The top half of a pocket USB charger is yours. It snaps to the lower half once, on the assembly line, and also has to clamp and locate the circuit board. Heights are from the case's underside, x from the plug-end face, y from the centreline; the case is 34 x 16.5 x 8 mm and splits at z = 4.

Board: top face at z = 3.6, 1.7 mm holes at x = 12.8 and 26.3, y = 0, edges at y = ±4.9 there. Lower half: floor at z = 1.3; two bosses on it carry the board at z = 2.8 and have 1.4 mm holes under the board's holes, bottoms at z = 0.9. Beside them, at y = ±6.1, are the tips of four barbs, 2.4 mm wide, ramped from z = 4 down to flat undersides at z = 2.7.

The USB shell, 12 x 4.5 mm, is centred on the split and ends at x = 6; it pushes back with up to 35 N over both halves. A soft neck, 4.4 x 3.4 mm and 2.1 mm long between a collar inside and a sleeve outside, leaves through the far end. Leave a place for a 15 x 9.5 mm label. Volume is 20,000 a year.

Four barbs wait in the lower half, so this half gets four loops that hang past the split and catch under them. Each is 5.4 mm wide and 1.15 mm thick, with a 2.8 mm opening. It bends inward 0.35 mm to pass, into a gap of 0.45 mm beside the board.

I choose ABS, moulded with 1.3 mm walls, and 2 mm at the neck's end. The bend is sharp: over 4.1 mm it strains the root by 1.5 x 1.15 x 0.35 / 4.1² = 3.6% if the walls stay rigid. That is for a single closing, and it needs a test. The openings face sideways, so the mould has two slides.

Two posts clamp the board. The loops have 0.1 mm of play under the barbs, so posts that ended on the board at z = 3.6 would let it lift by that much. These are 0.2 mm longer, down to z = 3.4; half of that takes up the play and the other 0.1 mm presses on the board, as the case's roof and floor bend a little. The line has to press the seam shut for the loops to catch; it then springs open by the 0.1 mm of play, within its groove. Pins of 1.25 mm go on through the board into the lower half and line up all three. A rib and an 8 mm wide stop hold the USB shell against its share of the push. The label lies in a recess 0.2 mm deep.

CAD program (CadQuery, mm):

```python
"""Charger lid."""

from math import radians, tan
import cadquery as cq

DRAFT = 0.6
CASE_L, CASE_W, CASE_H, CASE_TAIL_R, CASE_EDGE, CASE_GROOVE = 34, 16.5, 8, 3.5, 0.6, 0.2
CASE_WALL, CASE_TAIL_WALL, CASE_TAIL_ROOT, CASE_DRAFT, CASE_ROOT = 1.3, 2, 1.5, 1.5, 0.4
LABEL_AT, LABEL_L, LABEL_W, LABEL_DEPTH = 15.1, 15.5, 10, 0.2
CASE_PINS = (12.8, 26.3)
CASE_PIN_D = 1.4
CASE_PIN_PLAY = 0.15
CASE_POST_D = 2.4
CASE_POST_PRESS = 0.1  # what the posts press on the board, once the latches' play is taken up
LATCH_Y, LATCH_W, LATCH_T, LATCH_Z, LATCH_PLAY, LATCH_SIDE = 6.5, 5.4, 1.15, 1.45, 0.1, 0.2  # four loops on the lid, beside the pins
LATCH_SPOTS = [(x, side * (LATCH_Y - LATCH_T / 2)) for x in CASE_PINS for side in (1, -1)]
BARB_W = 2.4
BARB_Z = 2.7
USB_W = 12
USB_T = 4.5
USB_IN = 6
USB_PLAY, USB_RIB, USB_STOP_W, USB_STOP_H = 0.05, 1, 8, 1  # a rib round the shell's back and a stop behind it, in both halves
CHARGE_BOARD_T = 0.8
CHARGE_BOARD_Z = 2.8
NECK_W = 4.4
NECK_T = 3.4
NECK_L = CASE_TAIL_WALL + 0.1


def underside(z):
    """A level workplane at z that looks down."""
    return cq.Workplane(cq.Plane(origin=(0, 0, z), xDir=(1, 0, 0), normal=(0, 0, -1)))


SEAM_Z = CASE_H / 2


def case_side(front, back, height, tail_radius):
    """Half the case from the side, standing on the seam: drafted at the plug's end and round at the lead's."""
    lean = height * tan(radians(CASE_DRAFT))
    return (
        cq.Workplane("XZ")
        .polyline([(front, SEAM_Z), (back, SEAM_Z), (back - lean, SEAM_Z + height), (front + lean, SEAM_Z + height)])
        .close()
        .extrude(CASE_W, both=True)
        .edges("|Y and >Z")
        .edges(">X")
        .fillet(tail_radius)
    )


def case_section(half_width, height):
    """The drafted outline of half the case from its end, along the whole case."""
    lean = height * tan(radians(CASE_DRAFT))
    return (
        cq.Workplane("YZ")
        .polyline([(-half_width, SEAM_Z), (half_width, SEAM_Z), (half_width - lean, SEAM_Z + height), (lean - half_width, SEAM_Z + height)])
        .close()
        .extrude(CASE_L)
    )


def case_half():
    """The upper half of the case as a solid, with bevelled edges and a groove along the seam."""
    half = case_side(0, CASE_L, SEAM_Z, CASE_TAIL_R).intersect(case_section(CASE_W / 2, SEAM_Z))
    half = half.faces("<Y or >Y").edges("not <Z").chamfer(CASE_EDGE)
    return half.faces("<Z").edges("|X").chamfer(CASE_GROOVE)


def case_room():
    """The hollow in the upper half, less the rib that grips the USB plug's back and the stop behind it."""
    depth = SEAM_Z - CASE_WALL
    section = case_section(CASE_W / 2 - CASE_WALL, depth).edges("|X and >Z").fillet(CASE_ROOT)
    rib = cq.Workplane(origin=(USB_IN - USB_PLAY - USB_RIB, 0, SEAM_Z)).box(
        USB_RIB, CASE_W, depth, centered=(False, True, False)
    )
    stop = cq.Workplane(origin=(USB_IN - USB_PLAY, 0, SEAM_Z + USB_T / 2 - USB_STOP_H)).box(
        USB_RIB + 2 * USB_PLAY, USB_STOP_W, depth, centered=(False, True, False)
    )
    return (
        case_side(CASE_WALL, CASE_L - CASE_TAIL_WALL, depth, CASE_TAIL_ROOT)
        .intersect(section)
        .cut(rib)
        .cut(stop)
    )


def case_openings():
    """The USB plug's seat, through the end wall and the rib, and the window for the strain relief's neck."""
    seat = cq.Workplane(origin=(-1, 0, SEAM_Z)).box(
        USB_IN + USB_PLAY + 1, USB_W + 2 * USB_PLAY, USB_T + USB_PLAY, centered=(False, True, True)
    )
    window = cq.Workplane(origin=(CASE_L - NECK_L - 1, 0, SEAM_Z)).box(
        NECK_L + 2, NECK_W, NECK_T, centered=(False, True, True)
    )
    return seat.union(window)


def latch_eyes():
    """The opening in each loop, which takes a barb."""
    return (
        underside(SEAM_Z)
        .pushPoints(LATCH_SPOTS)
        .rect(BARB_W + 2 * LATCH_SIDE, LATCH_T + 0.2)
        .extrude(SEAM_Z - BARB_Z + LATCH_PLAY)
    )


def lid_outside():
    """The solid upper half with the recess for a label."""
    label = (
        underside(CASE_H)
        .center(LABEL_AT, 0)
        .rect(LABEL_L, LABEL_W)
        .extrude(LABEL_DEPTH)
        .edges("|Z")
        .fillet(1.5)
    )
    return case_half().cut(label)


def make_charger_lid():
    post_end = CHARGE_BOARD_Z + CHARGE_BOARD_T - LATCH_PLAY - CASE_POST_PRESS
    pin_r = (CASE_PIN_D - CASE_PIN_PLAY) / 2
    lid = lid_outside().cut(case_room())
    # Two posts press the board down; their pins locate it and the base
    post = (
        cq.Workplane("XZ")
        .polyline([
            (0, CASE_WALL),
            (pin_r - 0.25, CASE_WALL),
            (pin_r, CASE_WALL + 0.25),
            (pin_r, post_end),
            (CASE_POST_D / 2 - 0.06, post_end),
            (CASE_POST_D / 2, CASE_H - CASE_WALL),
            (0, CASE_H - CASE_WALL),
        ])
        .close()
        .revolve(360, (0, 0, 0), (0, 1, 0))
    )
    for x in CASE_PINS:
        lid = lid.union(post.translate((x, 0, 0)))
    latches = (
        underside(CASE_H - CASE_WALL + CASE_ROOT)
        .pushPoints(LATCH_SPOTS)
        .rect(LATCH_W, LATCH_T)
        .extrude(CASE_H - CASE_WALL + CASE_ROOT - LATCH_Z, taper=DRAFT)
    )
    return lid.union(latches).cut(latch_eyes()).cut(case_openings())


result = make_charger_lid()
```
